- One bracket shape is wanted for two places under the top wall of a switch box, 4,000 a year in all. Heights run down from the wall's inner face, depths back from the closed cover's inner face.
- Place 1 anchors the cover. An M5 screw comes through the cover 13.5 mm down, into a square weld nut 9 mm across. A 0.5 mm retaining washer on the screw lies between cover and bracket. A pull on the switch handle puts up to 272 N on the screw.
- Place 2, centred 27 mm beside the switch shaft, keeps the cover shut unless the switch is off. The shaft is 59.5 mm down. Its crank has a lobe of 55 mm radius, whose front face is 21 mm back.
- Out of OFF, the lobe must catch behind the bracket and may press it towards the cover with 280 N. At OFF the lobe stays at least 22.7 mm down and must pass freely.
- The wall is 1.5 mm steel, and the brackets never come off it. Indoors, dusty, up to 40 °C.

Both places need a leg that hangs from the wall and resists a pull towards the cover, so one angle does both jobs.

The hanging leg is 20 mm long. At OFF the lobe passes 2.7 mm below it. With the switch on, the lobe reaches 47.9 mm above the shaft at the bracket's middle, and the leg comes down to 39.5, so they overlap by 8.4 mm.

I use 3 mm S355, 22 mm wide. With 280 N at the free edge, 17 mm from the welded leg, the bend sees 280 x 17/33 = 144 MPa. In 1.5 mm case sheet it would be over 550 MPa, and the leg would fold.

The other leg, 17 mm long, lies against the wall for welding. As the keeper it fits the space in front of the crank and stops 2.5 mm short of the cover.

A drilled 7 mm hole, 13.5 mm from the wall, clears the M5 screw by 1 mm all round. The keeper has it too and doesn't use it. The blank is laser-cut and bent. The nut and the wall are welded to it while it is bare, and it is powder-coated with the finished box, the nut's thread masked.

CAD program (CadQuery, mm):

```python
"""Bracket. Angle welded into the case: seat of the cover screw's nut, interlock keeper.
The wall's inner face is y = 0 and the hanging leg runs down to -y.
The leg's face at z = 0 looks at the cover in place 1 and at the crank in place 2."""

import cadquery as cq

PLATE = 3
BRACKET = (20, 17)
BRACKET_W = 22
BRACKET_HOLE = 13.5
BRACKET_D = 7

# Section of sheet, bent with an inside radius of its thickness
bracket = (
    cq.Workplane("YZ")
    .moveTo(-BRACKET[0], 0)
    .lineTo(-2 * PLATE, 0)
    .tangentArcPoint((0, 2 * PLATE), relative=False)
    .lineTo(0, BRACKET[1])
    .lineTo(-PLATE, BRACKET[1])
    .lineTo(-PLATE, 2 * PLATE)
    .tangentArcPoint((-2 * PLATE, PLATE), relative=False)
    .lineTo(-BRACKET[0], PLATE)
    .close()
    .extrude(BRACKET_W / 2, both=True)
)

bracket = bracket.cut(
    cq.Workplane("XY")
    .center(0, -BRACKET_HOLE)
    .circle(BRACKET_D / 2)
    .extrude(PLATE)
)

result = bracket
```
